- Last gear before the reducer that tilts a welding robot's wrist. It must turn at motor speed; the motor's pinion has 24 teeth.
- Shaft: 8 mm, 13 mm long from a 16 mm shoulder, which is the datum. Its 3 mm wide key runs from 0.5 to 12.5 mm and stands 5.2 mm from the axis. There is no thread on the shaft's end.
- Idler: 61 teeth, module 1, 42.5 mm away, teeth from 5.5 to 13.5 mm.
- A cover lies at 14.5 mm.
- The assembled shaft passes a 30 mm bore.
- 5,700 rpm, reversing; 0.56 N m at peak. Greased.

Turning at motor speed means 24 teeth again, which also suits the 42.5 mm centre distance. The 26 mm tip circle passes the 30 mm bore.

At peak the teeth carry 0.56 / 0.012 = 47 N. Over 7 mm of width that is light, so wear and smooth running decide: 16MnCr5, hobbed, case-hardened, then ground on flanks and bore.

The gear is 13.5 mm long and stops 1 mm short of the cover. A hub takes the first 6.5 mm, the teeth the rest. At 18 mm the hub is smaller than the 21.5 mm root circle, so the hob runs out freely.

With no thread on the shaft, an M3 set screw in the hub holds the gear endways. It bears on top of the key, 3 mm from the shoulder, and so leaves no burr on the shaft. The keyway carries the torque.

CAD program (build123d, mm):

```python
"""J5 input gear. The shaft's shoulder lies at z = 12, and the cover toward +z."""

import math
from collections import namedtuple
from build123d import *

LEAD_IN = 0.5
PITCH = {3: 0.5, 4: 0.7, 5: 0.8, 6: 1, 8: 1.25, 10: 1.5, 12: 1.75, 16: 2}
TAP_DRILL = {3: 2.5, 4: 3.3, 5: 4.2, 6: 5, 8: 6.8, 10: 8.5, 12: 10.2, 16: 14}
SHAFT_D = 16
KEY = 5
SMALL_SHAFT_D = 8
SMALL_KEY = 3
SMALL_KEYWAY_TOP = 5.4
J5_TEETH = 24
WHEEL_W = 7
SMALL_HUB_D = 18
SMALL_HUB_START = 8
SHORT_HUB_START = 12
SMALL_TEETH_START = 18.5
SET_SCREW_Z = 15
BACKLASH = 0.06


def radial(radius, angle, centre=(0, 0)):
    return (centre[0] + radius * math.cos(math.radians(angle)), centre[1] + radius * math.sin(math.radians(angle)))


class Datum(namedtuple("Datum", "looks level")):
    """A plane face that looks along an axis. Points on it are (y, z), (x, z) or (x, y)."""

    @property
    def out(self):
        return Vector(*[int(self.looks[0] + "1") * (axis == self.looks[1]) for axis in "XYZ"])

    @property
    def plane(self):
        return {"X": Plane.YZ.offset(self.level), "Y": Plane.XZ.offset(-self.level), "Z": Plane.XY.offset(self.level)}[self.looks[1]]

    def at(self, point=(0, 0), lift=0):
        plane = self.plane
        return Plane(plane.from_local_coords(point) + self.out * lift, plane.x_dir, self.out).location

    def raised(self, lift):
        return self._replace(level=self.level + int(self.looks[0] + "1") * lift)

    def face(self, sketch):
        face = (self.plane * sketch).face()
        return face if face.normal_at().dot(self.out) > 0 else -face


def outline(points):
    """A polygon; a third number rounds that corner."""
    with BuildSketch() as sketch:
        with BuildLine():
            Polyline([p[:2] for p in points], close=True)
        make_face()
        for u, v, radius in (p for p in points if len(p) == 3):
            fillet(sketch.vertices().sort_by_distance((u, v, 0))[0], radius)
    return sketch.sketch


def spun(points):
    """A section of (radius, z) turned about Z."""
    with BuildPart() as body:
        revolve(Plane.XZ * outline(points), Axis.Z)
    return body.part


class Turned(namedtuple("Turned", "start outside inside edge", defaults=[LEAD_IN])):
    """Steps (diameter, end) along Z, outside and inside, with every standing edge chamfered."""

    def contour(self, inner=False):
        steps, way = (self.inside, -1) if inner else (self.outside, 1)
        points, z0 = [], self.start
        for k, (d, z1) in enumerate(steps):
            for other, z, toward in ((k - 1, z0, 1), (k + 1, z1, -1)):
                rise = way * (d - steps[other][0]) / 2 if 0 <= other < len(steps) else 2 * self.edge
                edge = min(self.edge, rise / 2, 0.4 * (z1 - z0), d)
                points += [(d / 2 - way * edge, z), (d / 2, z + toward * edge)][::toward] if edge > 0 else [(d / 2, z)]
            z0 = z1
        return points

    def section(self):
        return Plane.XZ * outline(self.contour() + self.contour(inner=True)[::-1])


class Holes(namedtuple("Holes", "name side points d depth kind through", defaults=["drilled", False])):
    """A pattern of drilled, flat-bottomed, reamed or tapped holes; depth is the useful depth."""

    @property
    def drill(self):
        return {"tapped": TAP_DRILL.get(self.d), "reamed": round(self.d, 1) - (0.2 if self.d <= 13 else 0.5)}.get(self.kind, self.d)

    @property
    def drilled(self):
        return self.depth + (0 if self.through else {"tapped": 2.5 * PITCH.get(self.d, 0), "reamed": 1}.get(self.kind, 0))

    def tools(self):
        r, core = self.d / 2, self.drill / 2
        point = 0 if self.through or self.kind == "flat" else 0.6 * core
        below = [(core, -self.drilled), (core, -self.depth)] if self.drilled > self.depth else []
        tool = spun([(0, -self.drilled - point), *below, (r, -self.depth), (r, 0), (0, 0)])
        return [self.side.at(p) * tool for p in self.points]

    def seats(self, lift=0):
        return [self.side.at(p, lift) for p in self.points]


def machine(*cuts):
    for cut in cuts:
        add(cut.tools(), mode=Mode.SUBTRACT)


def teeth(module, count):
    """Involute teeth of 20 degrees, one of them on +X; the blank gives them their tips."""
    pitch = module * count / 2
    base, root, tip = pitch * math.cos(math.radians(20)), pitch - 1.25 * module, pitch + 1.1 * module
    involute = lambda r: math.tan(a := math.acos(min(base / r, 1))) - a
    half = lambda r: math.degrees((math.pi * module / 2 - BACKLASH) / (2 * pitch) + involute(pitch) - involute(r))
    radii = (root, pitch, tip)
    edges = []
    for k in range(count):
        rising, falling = ([radial(r, 360 * k / count + way * half(r)) for r in radii] for way in (-1, 1))
        edges += [Edge.make_three_point_arc(*rising), Edge.make_line(rising[-1], falling[-1]), Edge.make_three_point_arc(*falling[::-1]),
                  Edge.make_line(falling[0], radial(root, 360 * (k + 1) / count - half(root)))]
    return Face(Wire(edges))


KEYWAY_TOP = SHAFT_D / 2 + 2.3


def keyway(z0, z1, top=KEYWAY_TOP, width=KEY):
    with Locations((0, 0, z0)):
        Box(top, width, z1 - z0, align=(Align.MIN, Align.CENTER, Align.MIN), mode=Mode.SUBTRACT)


def cut_teeth(module, count):
    extrude(teeth(module, count), 60, both=True, mode=Mode.INTERSECT)


SET_SCREW_THREAD = Holes("set screw", Datum("+X", SMALL_HUB_D / 2), [(0, SET_SCREW_Z)], 3, 4, "tapped", True)


def hub_gear_blank(count, start=SMALL_HUB_START):
    end = SMALL_TEETH_START + WHEEL_W
    return Turned(start, [(SMALL_HUB_D, SMALL_TEETH_START), (count + 2, end)], [(SMALL_SHAFT_D, end)], 0.3)


count = J5_TEETH
start = SHORT_HUB_START

with BuildPart() as gear:
    revolve(hub_gear_blank(count, start).section(), Axis.Z)
    keyway(start, SMALL_TEETH_START + WHEEL_W, SMALL_KEYWAY_TOP, SMALL_KEY)
    machine(SET_SCREW_THREAD)
    cut_teeth(1, count)

result = gear.part
```
